Job: keep dirt out of a precision hole. To zero a robot's base axis, a technician pushes a gauge pin into an 8 mm reamed hole in a boss on the base. For the rest of the year that hole must stay clean. Take the boss's top face and the hole's axis as datum. The face is level, round and about 41 mm across. Two M3 threads, 7 mm deep, lie 13 mm to either side of the hole. A lug on the turning body sweeps past 20 mm above the face, so nothing may come near it. Expect spatter, grinding dust and people stepping on the boss. No other load. Quantity: 400 a year.

A plain disc does this. I turn it from 6061-T6 bar, 39 mm across and 5 mm thick, with 0.5 mm chamfers on both edges, then drill and paint it. It stays about 1 mm inside the boss's edge, so a boot doesn't catch it.

Two counterbores, 6 mm wide and 3 mm deep, take the M3 heads flush. That keeps spatter from building up round them and leaves 2 mm of metal under each head. The 5 mm thickness comes from those two figures.

The top is flat at 5 mm, so the sweeping lug clears it by 15 mm. The disc has no bore over the reamed hole, which stays fully covered.

The part in CadQuery (millimetres):

```python
"""Zero cap."""

import cadquery as cq

CLEARANCE = {3: 3.4, 4: 4.5, 5: 5.5, 6: 6.6, 8: 9, 10: 11, 14: 15}
COUNTERBORE = {3: 6, 4: 8, 5: 10, 6: 11, 8: 15, 10: 18, 14: 24}
LEAD = 0.5

cap = (
    cq.Workplane("XY")
    .circle(39 / 2)
    .extrude(5)
    .faces("|Z")
    .edges()
    .chamfer(LEAD)
    .faces(">Z")
    .workplane(origin=(0, 0, 5))
    .pushPoints([(0, 26 / 2), (0, -26 / 2)])
    .cboreHole(CLEARANCE[3], COUNTERBORE[3], 3)
)

result = cap
```
